1,600 wheels a year, four to each wooden ride-on toy. Loaded, the toy weighs 299 N and must roll with a 15 N push; the journal is 21.5 mm across and friction about 0.2.

Distances run outward from the chassis plate's outer face, on the axle's axis. A fixed boss 45 mm across stands out 9 mm. A bush, 34.9 mm across, has to be glued into the wheel from 10 to 30 mm out. The axle's fixed head, 28 mm across, lies from 30.25 to 34.25 mm and needs 0.25 mm of room at its end.

The plate's lower edge is 20 mm below the axis and should clear the floor by 25 mm. The body's side lies 12.5 mm inside the plate's outer face. Gaps at the wheel must be under 5 mm or over 12 mm, for fingers. Children touch the outside. Door sills put 2,700 N on a wheel.

Push falls as the wheel grows: 299 × 0.2 × 10.75 / 50 = 13 N at 100 mm across. That also lifts the plate 30 mm off the floor.

The wheel is pine, for low weight, turned and lacquered. The back is bored first, then the wheel is rechucked and domed.

Its flat back runs 2 mm from the plate and 14.5 mm from the body's side, so both finger limits hold. Three bores step inward: 48 mm wide and 8 mm deep over the boss, 35 mm for the bush, and 30 mm for the axle's head, ending 32.5 mm deep. 

The tread lies 14 mm from the back, in line with the bush, so the load doesn't cock the wheel. Sill hits are still to be tested. Outside, a 20 mm shoulder runs into a 90 mm dome. The dome closes the wheel with about 7 mm of wood over the axle's head, so the axle neither shows nor catches.

CAD program (CadQuery, mm):

```python
"""Wheel. Z runs outward from its flat back, which lies 2 mm out from the chassis plate's outer face."""

from math import asin, cos, sin
import cadquery as cq

PLY = 9  # frames and axle bosses
WHEEL_D = 100
TREAD_AT, SHOULDER_R, DOME_R = 14, 20, 90  # from its flat back to the tread the wheel is a ball
CENTRE_MARK_D = 3
WHEEL_GAP = 2  # with all play it leaves under 5 to the plate and over 12 to the frame, as toys need for fingers
BOSS_CLEAR = 1
AXLE_HEAD_T = 4
BUSH_D = 35
BUSH_L = 20
RECESS_D, HEAD_ROOM_D = 48, 30
END_PLAY = 0.5
RECESS_DEPTH = PLY + BOSS_CLEAR - WHEEL_GAP
HEAD_ROOM_DEPTH = RECESS_DEPTH + BUSH_L + AXLE_HEAD_T + END_PLAY


def wheel_profile():
    """Radius and height of the back's rim, the tread, the start of the dome and its top."""
    blend = asin((WHEEL_D / 2 - SHOULDER_R) / (DOME_R - SHOULDER_R))
    dome_z = TREAD_AT - (DOME_R - SHOULDER_R) * cos(blend)
    rim = WHEEL_D / 2 * cos(asin(2 * TREAD_AT / WHEEL_D))
    return (rim, 0), (WHEEL_D / 2, TREAD_AT), (DOME_R * sin(blend), dome_z + DOME_R * cos(blend)), (0, dome_z + DOME_R)


rim, tread, blend, top = wheel_profile()
wheel = (
    cq.Workplane("XZ")
    .moveTo(*top)
    .lineTo(0, 0)
    .lineTo(*rim)
    .radiusArc(tread, -WHEEL_D / 2)
    .radiusArc(blend, -SHOULDER_R)
    .radiusArc(top, -DOME_R)
    .close()
    .revolve(360, (0, 0), (0, 1))
    .faces("<Z")
    .workplane(origin=(0, 0, 0))
    .hole(RECESS_D, RECESS_DEPTH)
    .faces("<Z")
    .workplane(origin=(0, 0, 0))
    .cboreHole(HEAD_ROOM_D, BUSH_D, RECESS_DEPTH + BUSH_L, HEAD_ROOM_DEPTH)
)
centre_mark = cq.Solid.makeCone(
    0, CENTRE_MARK_D / 2, CENTRE_MARK_D / 2, pnt=cq.Vector(0, 0, top[1] - CENTRE_MARK_D / 2)
)

result = wheel.cut(cq.Workplane(obj=centre_mark))
```
